A dust duct in the foot of a docking station has a cleaning opening in its floor. I need the piece that closes it, and that an owner can pull out by hand from below and push back without tools.

Take the axis of the duct's riser and the underside of the duct floor as datum. The opening is 18 mm wide. It runs from the riser to a bend at x 56, y 28, then to its end at x 132, y 28. Round the riser it widens to 28 mm diameter. The duct floor is 2 mm thick.

The station's bottom plate lies 9 to 11 mm below the datum, with an opening 3 mm wider all round; the room's floor is at 13 mm. Suction in the duct reaches 15 kPa, with dry dust and some damp hair. Build rate: 50,000 a year.

Hand removal and an airtight fit in a bent opening call for rubber, so the plug is pressed in EPDM and needs no separate seal or catch.

A flange 2 mm thick laps the duct floor by 2 mm all round from below. Suction acts on about 2,860 mm², so 15 kPa pulls the plug upward with about 43 N and tightens the flange. With the fan off, the neck holds by 0.2 mm of squeeze a side. A bead 0.6 mm proud snaps over the inner edge; it tapers at 30° to lead the plug in.

The underside is hollowed to a 2.5 mm web, which saves rubber and lets the rim yield. A tab 16 mm wide and 2.5 mm thick hangs under the riser, where the opening is widest for fingers. It ends level with the top of the bottom plate, clear of the room's floor.

The model, in CadQuery:

```python
"""Duct plug. Pulled out by its tab from under the station, it opens the duct from its dust inlet to the riser's foot; suction draws it tight.
Drawn in the station's coordinates, z up: the datum, where the riser's axis meets the underside of the duct floor, lies at (-168, 221, 13)."""

import cadquery as cq

WALL, THIN, RIB = 2.5, 2, 1.5
DRAFT = 1
PLATE_Z = (2, 4)
RISER_AT = (-168, 221)
RISER_D = 35
DUCT_Y = (234, 264)
DUCT_Z = (13, 48)
DUCT_BEND_X = -112
CLEANOUT_END, CLEANOUT_RIM = -30, 6  # the opening in the duct's floor


def middle(span):
    return (span[0] + span[1]) / 2


def outline(points):
    """A polygon; a point's third number is the radius of that corner."""
    corners = [p[:2] for p in points]
    sketch = cq.Sketch().polygon(corners + corners[:1])
    for x, y, radius in [p for p in points if len(p) > 2]:
        sketch = sketch.reset().vertices(cq.selectors.NearestToPointSelector((x, y, 0))).fillet(radius)
    return sketch.reset()


def duct_plan(by, right, radius):
    half = (DUCT_Y[1] - DUCT_Y[0]) / 2 + by
    bend, end = cq.Vector(DUCT_BEND_X, middle(DUCT_Y)), cq.Vector(*RISER_AT)
    across = (end - bend).normalized().cross(cq.Vector(0, 0, 1)) * half
    shift = across.x * half / (half + across.y)
    return outline([
        (right + by, bend.y - half, radius + by),
        (right + by, bend.y + half, radius + by),
        (bend.x + shift, bend.y + half, 20 + by),
        (end + across).toTuple()[:2],
        (end - across).toTuple()[:2],
        (bend.x - shift, bend.y - half, 20 - by),
    ])


def cleanout(by, start, end, draft=0):
    """The cleanout's plan, grown by an offset and extruded from start up to end, its sides leaning in by the draft."""
    by -= CLEANOUT_RIM
    channel = (
        cq.Workplane("XY", origin=(0, 0, start))
        .placeSketch(duct_plan(by, CLEANOUT_END, 2 * CLEANOUT_RIM))
        .extrude(end - start, taper=draft)
    )
    foot = (
        cq.Workplane("XY", origin=(*RISER_AT, start))
        .circle((RISER_D + 5) / 2 + by)
        .extrude(end - start, taper=draft)
    )
    return channel.union(foot)


under, inside = DUCT_Z[0], DUCT_Z[0] + THIN

tab = (
    cq.Workplane(cq.Plane(origin=(*RISER_AT, inside - RIB), xDir=(1, 0, 0), normal=(0, 0, -1)))
    .rect(16, WALL)
    .extrude(inside - RIB - PLATE_Z[1], taper=DRAFT)
)

result = (
    cleanout(THIN, under - THIN, under)
    .union(cleanout(0.2, under, inside))
    .union(cleanout(0.6, inside, inside + 1, 30))
    .cut(cleanout(-WALL, under - THIN, inside - RIB))
    .union(tab)
)
```
